Charcoal in a small grill burns on a loose floor inside a four-sided funnel. Design that floor.

- The funnel's clear opening is 96.9 × 96.9 mm at its bottom. For each millimetre of height it grows by 0.99 mm one way and 1.08 mm the other.
- The grate's underside is 150 mm above the bottom. The burning surface should lie 75 to 100 mm below it.
- The floor goes in and out from above, by hand and cold, through a mouth 240 mm square.
- It carries 0.4 kg of charcoal at up to 700 °C, and must be free to expand.
- It passes at least 2,000 mm² of air from below and lets ash drop, but holds back pieces over 10 mm.
- 2,000 a year, at low cost.

A plate wider than the funnel's bottom needs no fixing: it drops until the slopes stop it. At 160 × 166 mm it seats on all four sides, 64 mm up, and its top is 84.5 mm below the grate. When it heats up it grows and rides up the walls.

The load is only 4 N, so heat sets the thickness. I take 1.5 mm DC01 to slow warping and scaling. The finish is blackening, since embers would burn paint off.

A grid of 7 × 7 holes, 8 mm across at 20 mm pitch, gives 49 × 50.3 = 2,460 mm² of air. The 12 mm webs between them keep the plate stiff.

For lifting, a tab 40 mm wide folds up at one edge and stands about 36 mm above the plate, far enough to grip over cold ash and still well under the grate. Relief slots beside it let the bend form cleanly. Laser cutting and one bend make the whole piece.

The part in OpenSCAD (millimetres):

```openscad
// Charcoal plate: z = 0 is its underside, which seats 64 mm above the funnel's bottom; along x the funnel grows by 0.99 mm per millimetre.

$fn = 96;

SHEET = 0.5;  // two of the funnel's walls, whose flanges lie inside the other two
HEAVY = 1;  // the funnel's other two walls
STRIP = 1.5;  // charcoal plate
CORNER_R = 2;
LEG_H = 16;
SLIDE_Z = SHEET + LEG_H - HEAVY;  // height over the table; the funnel's bottom lies one SHEET lower
BOTTOM = 98;
MOUTH_X = 246;
MOUTH_Y = 260;
RIM_Z = 165;
RELIEF = 4;
BOTTOM_Z = SLIDE_Z - SHEET;
DEPTH = RIM_Z - BOTTOM_Z;
TALL_LEAN = atan((MOUTH_X - BOTTOM) / 2 / DEPTH);
SIDE_LEAN = atan((MOUTH_Y - BOTTOM) / 2 / DEPTH);
PLATE_X = 160;
PLATE_HOLE = 8;
PLATE_PITCH = 20;
PLATE_ROWS = 7;
PLATE_TAB_W = 40;
PLATE_TAB_H = 35;
PLATE_TAB_R = 5;
PLATE_RELIEF = 2;
PLATE_UP = ((PLATE_X - BOTTOM) / 2 + SHEET / cos(TALL_LEAN)) / tan(TALL_LEAN);
PLATE_Y = BOTTOM + 2 * (PLATE_UP * tan(SIDE_LEAN) - SHEET / cos(SIDE_LEAN));  // it seats on all four sides

edge = -PLATE_X / 2 + RELIEF;  // x where the tab's bend starts
bend_axis = 2 * STRIP;  // height over the underside; the inside radius is one thickness
top = bend_axis + PLATE_TAB_H;
eps = 0.01;

module plate() {
    offset(r = CORNER_R)
        offset(delta = -CORNER_R)
            square([PLATE_X, PLATE_Y], center = true);
}

module holes() {
    first = -(PLATE_ROWS - 1) / 2 * PLATE_PITCH;
    for (i = [0 : PLATE_ROWS - 1], j = [0 : PLATE_ROWS - 1])
        translate([first + i * PLATE_PITCH, first + j * PLATE_PITCH])
            circle(d = PLATE_HOLE);
}

// Room for the bend, with a relief slot at each end
module notch() {
    translate([edge - RELIEF - eps, -PLATE_TAB_W / 2 - eps])
        square([RELIEF + eps, PLATE_TAB_W + 2 * eps]);
}

module slots() {
    for (side = [-1, 1])
        translate([edge - PLATE_RELIEF, side * (PLATE_TAB_W + PLATE_RELIEF) / 2])
            hull()
                for (end = [-1, 1])
                    translate([end * (RELIEF - PLATE_RELIEF / 2), 0])
                        circle(d = PLATE_RELIEF);
}

// Bend and upright tab, drawn from the side
module tab_side() {
    outer = bend_axis;
    inner = bend_axis - STRIP;
    step = 360 / $fn;
    polygon(concat(
        [[edge + eps, 0]],
        [for (a = [270 : -step : 180]) [edge + outer * cos(a), bend_axis + outer * sin(a)]],
        [[edge - outer, top], [edge - inner, top]],
        [for (a = [180 : step : 270]) [edge + inner * cos(a), bend_axis + inner * sin(a)]],
        [[edge + eps, STRIP]]
    ));
}

// The tab's width and rounded top corners, drawn from the front
module tab_front() {
    hull() {
        translate([-PLATE_TAB_W / 2, -eps])
            square([PLATE_TAB_W, bend_axis]);
        for (side = [-1, 1])
            translate([side * (PLATE_TAB_W / 2 - PLATE_TAB_R), top - PLATE_TAB_R])
                circle(r = PLATE_TAB_R);
    }
}

module tab() {
    intersection() {
        rotate([90, 0, 0])
            linear_extrude(PLATE_TAB_W + 2, center = true)
                tab_side();
        translate([edge - bend_axis - 1, 0, 0])
            rotate([90, 0, 90])
                linear_extrude(bend_axis + 2)
                    tab_front();
    }
}

union() {
    linear_extrude(STRIP)
        difference() {
            plate();
            holes();
            notch();
            slots();
        }
    tab();
}
```
